Design the foot of a biped that weighs 20 N and at times stands on one leg, on tables and smooth floors. The ankle servo's holder bolts onto it with four M3 screws on a rectangle 48 mm across the foot by 10 mm, the rows 9.7 and 19.7 mm behind the ankle's pitch axis. The holder covers the foot from 2 mm ahead of that axis to 35 mm behind it, and nothing may stand proud of the sole. The ankle can hold 1.27 N m at most. The middles of the two feet are 94 mm apart, and 6,000 are made a year.

The ankle's torque sets the useful length: 1.27 N m / 20 N = 63 mm of offset. I make the plate 125 mm long, reaching 56 mm ahead of the pitch axis and 69 mm behind it. At 65 mm wide it leaves about 29 mm between the feet.

The screws must be sunk into the sole. An M3 countersink of 6.8 mm is 1.8 mm deep and would leave a 0.2 mm edge in 2 mm sheet, so the plate is 3 mm 5052-H32.

Six 16 mm windows save about 10 g and stay clear of the holder. With the whole weight on the toe, the section through the middle pair bears 20 N x 43.5 mm / 49.5 mm³ = 18 MPa.

One hit in a compound die gives outline and windows. The screw holes are then drilled and countersunk from below, and the plate is anodised.

The model, in OpenSCAD:

```openscad
/*
Foot. The sole lies on z = 0, the toe points to -x, and the ankle's pitch axis runs above x = -6.5.

The cradle is the ankle servo's holder. A U-bracket, the fork, straddles it, with its middle 10.5 mm behind the pitch axis:
the servo drives the front arm, and the idle rear arm turns on a bearing that a standoff in the cradle carries.
*/

$fn = 96;
eps = 0.01;

T = 2;
M3_HOLE = 3.2;
SPAN = 57;
WING_HOLES = [15, 25];
FOOT_LENGTH = 125;
FOOT_WIDTH = 65;
FOOT_T = 3;
FOOT_CORNER = 10;
FOOT_WINDOW = 16;
FOOT_ROWS = [-45.5, -19, 45.5];
FOOT_COLUMNS = 25;
FOOT_FORWARD = 4;  // of the middle of the ankle's U-bracket
COUNTERSINK = 6.8;  // takes the ISO 10642 M3 head
EAR_PITCH = [48, 10];
BEARING_FLANGE = [9.5, 0.9];
STANDOFF = [4.2, 3];  // barrel, which is also its hole, and length
FORK_PLAY = 0.4;  // between the bearing's flange and the idle arm: the clearance with which a fork slides over its servo
IDLE_GAP = STANDOFF[1] - T + BEARING_FLANGE[1] + FORK_PLAY;
FORK_MIDDLE = SPAN / 2 - T - IDLE_GAP;  // from the cradle's flange to the middle of the U-bracket round it

module circles(holes) {
    for (h = holes)
        translate([h[0], h[1]])
            circle(d = h[2]);
}

// Through hole with a 90 degree countersink that opens at z = 0
module countersunk_hole() {
    r = M3_HOLE / 2;
    head = COUNTERSINK / 2;
    rotate_extrude()
        polygon([
            [0, -eps],
            [head + eps, -eps],
            [r, head - r],
            [r, FOOT_T + eps],
            [0, FOOT_T + eps]
        ]);
}

WING_PATTERN = [for (side = [-1, 1], y = WING_HOLES) [side * EAR_PITCH[0] / 2, y]];
FOOT_WINDOWS = [for (x = FOOT_ROWS, side = [-1, 1]) [x, side * FOOT_COLUMNS / 2, FOOT_WINDOW]];
FOOT_SCREWS = [for (p = WING_PATTERN) [FOOT_FORWARD + FORK_MIDDLE - p[1], p[0]]];  // under the cradle's wings

module foot() {
    difference() {
        linear_extrude(FOOT_T)
            difference() {
                offset(r = FOOT_CORNER)
                    square([FOOT_LENGTH - 2 * FOOT_CORNER, FOOT_WIDTH - 2 * FOOT_CORNER], center = true);
                circles(FOOT_WINDOWS);
            }
        for (p = FOOT_SCREWS)
            translate([p[0], p[1], 0])
                countersunk_hole();
    }
}

foot();
```
